- One of fifteen parallel bars of a half-round cooking grate; this one lies 24 mm from the centre line of the full round.
- Datum: the ground, straight below the centre of the round.
- It rests on a ring of 8 mm rod, 250 mm mean radius, and must stay on it when the grate shifts by 2 mm.
- Underneath, it is joined to a 6 mm hoop of 241 mm mean radius and to a 6 mm square bar at its middle.
- The bars are spaced at 16 mm. Gaps of 10 to 12 mm let fat through and keep food up.
- The cooker is open to a radius of 294 mm.
- An 8 kg roast, 250 mm long, lies on eight bars: 10 N on each, over the middle 250 mm.
- It works at up to 400 °C, with food on it. 4,000 a year.

Food, fat and 400 °C rule out a coat, so the rod is stainless 304. At that heat it yields near 100 MPa.

The ring supports the rod over a span of 498 mm. With 10 N over the middle 250 mm, the moment is 5 x 249 − 5 x 62.5 = 930 Nmm. A 5 mm wire then sees 76 MPa; a 4 mm wire would see 148 MPa and sag. At 16 mm spacing, 5 mm also leaves the right gap, 11 mm.

The length is 516 mm. Each end passes the ring's crown by 9 mm, so a 2 mm shift can't drop it, and the tips stay well inside the cooker.

It is a straight piece of wire, cut to length and welded at its crossings. The ends are brushed with the finished grate.

The part in OpenSCAD (millimetres):

```openscad
// Grate rod B. The origin is on the ground, straight below the centre of the round; z is up.

$fn = 96;

flat_t = 3.04;
bowl_z = 405;
floor_t = 35;
stand_h = 110;
segment_h = 215;
hearth_z = bowl_z + floor_t + stand_h + flat_t;
rack_wire = 8;
rack_levels = [15, 51, 87, 123];
grate_r = 260;
grate_wire = 5;
grate_pitch = 16;
rack_z = hearth_z + segment_h;

grate_x = 1.5 * grate_pitch;
grate_length = 2 * floor(sqrt(pow(grate_r, 2) - pow(grate_x + grate_wire / 2, 2)));

grate_z = rack_levels[len(rack_levels) - 1] + rack_wire / 2;

translate([grate_x, grate_length / 2, rack_z + grate_z + grate_wire / 2])
    rotate([90, 0, 0])
        cylinder(h = grate_length, d = grate_wire);
```
